- Operators watch a spinning wafer rotor through this part. It also closes the bowl's round mouth and carries the inflatable seal.
- Datum: the rotor's axis, at the door's back face.
- Door: 12 mm polypropylene with a 180 mm sight opening. Four M4 screws from the front, on a 255 mm circle at 45 degrees, reach 8 mm behind it.
- Mouth: a steel ring of 290 mm bore, from 0 to 10 mm behind the door.
- Seal: a rubber channel, open inward; 274 mm inside, 286 mm outside, 9.8 mm wide when free and 9 mm as fitted. Nitrogen at up to 2.4 bar drives it against the ring.
- Gas supply: a 3 mm hole in the door's back, 109 mm left of the axis and 70 mm up.
- Room: the rotor starts 47 mm behind the door and turns at up to 3,000 rpm.
- Surroundings: deionized water, hydrogen peroxide flushes, up to 90 °C.
- Make 200 a year.

Polycarbonate is clear, stays stiff at 90 °C, and is tough enough to stand in front of a fast rotor. Hot water slowly makes it brittle, so its life is to be tested. The disc is routed from plate, 286 mm across and 15 mm thick, which leaves 2 mm all round in the mouth.

The seal's groove is cut into the rim, 9 mm wide and down to 274 mm. Both its walls belong to this piece, so the gas finds no joint to leak through and doesn't pull on the screws. The front wall is 2 mm thick. At 2.4 bar on its 6 mm height, its root sees 0.24 x 6 x 3 / (2² / 6) = 6.5 MPa even without the door behind it.

Gas enters through a 3 mm hole with an O-ring seat round it, then a 2.5 mm cross hole leads it to the groove's floor. No outside tube is needed.

The four M4 holes are blind and leave over 2 mm of plastic, so water from the bowl can't reach the screws. The rear edge has a 2 mm bevel.

The model, in CadQuery:

```python
"""Window. The seal's groove has both its walls in this piece, so that the gas finds no joint and loads no screw"""

import math
import cadquery as cq

M4 = (4, 0.7)
WINDOW_PCD = 255
WINDOW_D, WINDOW_GROOVE_D, WINDOW_LIP, WINDOW_T, WINDOW_BEVEL = 286, 274, 2, 15, 2
DOOR_SEAL_W = 9
SEAL_FEED_AT = (-109, 70)
FEED_D = 3
FEED_OUTLET = 2.5
FEED_RING_SEAT = (8.6, 1.1)
MOUTH_D = 290


def polar(radius, angle):
    return radius * math.cos(math.radians(angle)), radius * math.sin(math.radians(angle))


def circle_of(radius, count, first):
    return [polar(radius, first + 360 * k / count) for k in range(count)]


def half_section(*points):
    """Revolved about z: (radius, depth) points, with depth running down from z = 0."""
    return cq.Workplane("XZ").polyline([(r, -depth) for r, depth in points]).close().revolve(360, (0, 0), (0, 1))


def drill(body, d, depth, *places):
    """Holes from their mouths; a thread is drawn at its major diameter."""
    return body.cut(cq.Workplane("XY").pushPoints(places).circle(d / 2).extrude(-depth))


def drilled(body, d, depth, *places):
    """The same, ending in the drill's point."""
    bit = half_section((0, 0), (d / 2, 0), (d / 2, depth), (0, depth + 0.3 * d))
    for x, y in places:
        body = body.cut(bit.translate((x, y, 0)))
    return body


def core_of(size):
    """The stock drill for a tap."""
    core = size[0] - size[1]
    return round(core, 1) if core < 13 else round(2 * core) / 2


def tapped(body, size, depth, *places):
    """Blind threads; the drill goes three pitches deeper."""
    body = drilled(body, core_of(size), depth + 3 * size[1], *places)
    return drill(body, size[0], depth, *places)


feed, rim, floor, middle = cq.Vector(*SEAL_FEED_AT), WINDOW_D / 2, WINDOW_GROOVE_D / 2, WINDOW_LIP + DOOR_SEAL_W / 2

window = half_section((0, 0), (rim, 0), (rim, WINDOW_T - WINDOW_BEVEL), (rim - WINDOW_BEVEL, WINDOW_T), (0, WINDOW_T))
window = window.cut(
    cq.Workplane("XY", origin=(0, 0, -middle))
    .circle(MOUTH_D / 2)
    .circle(floor)
    .extrude(DOOR_SEAL_W / 2, both=True)
)
window = tapped(window, M4, 9.5, *circle_of(WINDOW_PCD / 2, 4, 45))
window = drill(window, *FEED_RING_SEAT, SEAL_FEED_AT)
window = drilled(window, FEED_D, middle + 2, SEAL_FEED_AT)
window = window.cut(
    cq.Workplane(cq.Plane(origin=(*SEAL_FEED_AT, -middle), normal=feed.toTuple()))
    .circle(FEED_OUTLET / 2)
    .extrude(floor + 1 - feed.Length)
)

result = window
```
